- Two of these carry a 5.9 kg wafer rack; one gloved hand closes round both grips. 600 a year.
- Each turns on a 4 mm rod between two walls 99 mm apart, with a 0.8 mm washer against each wall.
- The rod's axis is 5 mm below the rack's top face and 5.4 mm above the floor between the walls.
- Folded, the handle lies on that floor and mustn't stand above the top face. From the axis there is 80 mm of free length.
- The second handle's axis is parallel, 42 mm away; the two fold away from each other and meet when raised.
- Clips of 7 mm diameter sit on the rod just inside the handle's ends and need open space.
- Proof load: 86 N on each handle.

The hand sets the size here, not the load. I make a U, milled from 10 mm thick 6061-T6, 97 mm long so that 0.4 mm of end play remains beside the washers. The arms are 8.5 mm wide, which leaves 80 mm for the fingers and open space for the rod clips. That is close for four gloved fingers, but the walls allow little more.

The grip is 15 mm wide and its far edge lies 59 mm from the axis. Raised and leaning together, the two handles leave about 36 mm under the grips. At 86 N in the middle, the grip sees 86 × 88.5 / 4 = 1,900 N·mm, about 5 MPa.

The eyes are round, 10 mm across, so they turn 0.4 mm clear of the floor. Their holes are 4.1 mm. Edges in the hand are rounded to 1.5 mm, and the inner corners have a 3.5 mm radius for the cutter.

CAD program (CadQuery, mm):

```python
"""Handle. Turns about x; the grip lies toward +y."""

import cadquery as cq

HANDLE_L, HANDLE_T, HANDLE_REACH, ARM_W, GRIP_W = 97, 10, 59, 8.5, 15
HANDLE_R, HANDLE_IN_R, HANDLE_EDGE = 4, 3.5, 1.5
ROD_HOLE = 4.1

inside = (
    cq.Workplane("XY")
    .box(HANDLE_L - 2 * ARM_W, 2 * (HANDLE_REACH - GRIP_W), HANDLE_T)
    .edges("|Z")
    .fillet(HANDLE_IN_R)
)
handle = (
    cq.Workplane("XY", origin=(0, -HANDLE_T / 2, 0))
    .box(HANDLE_L, HANDLE_REACH + HANDLE_T / 2, HANDLE_T, centered=(True, False, True))
    .edges("|Z and >Y")
    .fillet(HANDLE_R)
    .cut(inside)
)
# all rims but the arm ends
handle = handle.faces("|Z").edges("not <Y").fillet(HANDLE_EDGE)

# round eyes
eye_round = (
    cq.Workplane("YZ")
    .moveTo(0, HANDLE_T / 2)
    .threePointArc((-HANDLE_T / 2, 0), (0, -HANDLE_T / 2))
    .lineTo(-HANDLE_T, -HANDLE_T / 2)
    .lineTo(-HANDLE_T, HANDLE_T / 2)
    .close()
    .extrude(HANDLE_L, both=True)
)
rod_hole = cq.Workplane("YZ").circle(ROD_HOLE / 2).extrude(HANDLE_L, both=True)

result = handle.cut(eye_round).cut(rod_hole)
```
